- Sits between a rotor's control stick and the cross-beam, or spider, on top of it, and passes the beam's bending into the stick.
- Datum: the spider's underside; sizes run down from it.
- The spider's boss is about 39 mm wide.
- The stick is 16 mm thick down to a shoulder at 12 mm, with a 1.5 mm fillet in the corner. The shoulder is 28 mm across and tapers to 19 mm by 32 mm down.
- A nut above the spider pulls the stack onto the shoulder with about 25 kN.
- Bending moment: about 107 N m, reversing once a turn.
- The flat top of the turning air chamber lies 60.6 mm below the datum. The stick comes down 21 mm and tilts 8° about a point 172 mm below the datum.
- Three a year.

Under reversing bending the joint must never open, so the clamped faces should be wide. On the shoulder the collar bears between 19 and 28 mm diameter, about 326 mm². With 25 kN of clamping that face starts to open at roughly 129 N m, above the 107 N m expected. Against the spider the face is 36 mm across, as wide as the boss allows with a small margin.

The nut alone presses on the shoulder with 77 MPa, and the bending raises that to about 140 MPa at the edge. Aluminium 6061-T6, which yields at about 275 MPa, would bear this too. I still turn the collar from 42CrMo4 bar, because it is stiffer and grows with heat as the steel stick does, so that it doesn't alter the nut's pull.

The upper 12 mm is bored 16.2 mm for the stick. Where this bore meets the recess, a 1.5 mm chamfer clears the stick's fillet, so the collar seats on the flat. The recess is 29 mm across and 20 mm deep, and surrounds the shoulder and its taper. Outside, the collar widens to 44 mm at its foot. At 32 mm high it still clears the air chamber by about 3 mm when fully down and tilted.

The part in OpenSCAD (millimetres):

```openscad
// Stick collar. z = 0 is its foot and z points up; the spider's underside, the brief's datum, lies at z = 32.

$fn = 96;

SPIDER_BOSS = 40;
STICK_COLLAR = [44, 32];
STICK_BOSS = 28;
STICK_RECESS = 20;
STICK_FILLET = 1.5;

d = STICK_COLLAR[0];
h = STICK_COLLAR[1];
recess = STICK_BOSS / 2 + 0.5;
bore = 8.1;
foot_chamfer = 1;
mouth_chamfer = 0.5;

// Half the section of a round piece: (radius, z)
module half_section() {
    polygon([
        [recess + mouth_chamfer, 0],
        [d / 2 - foot_chamfer, 0],
        [d / 2, foot_chamfer],
        [d / 2, 10],
        [SPIDER_BOSS / 2 - 2, h],
        [bore + mouth_chamfer, h],
        [bore, h - mouth_chamfer],
        [bore, STICK_RECESS + STICK_FILLET],
        [bore + STICK_FILLET, STICK_RECESS],
        [recess, STICK_RECESS],
        [recess, mouth_chamfer]
    ]);
}

rotate_extrude() half_section();
```
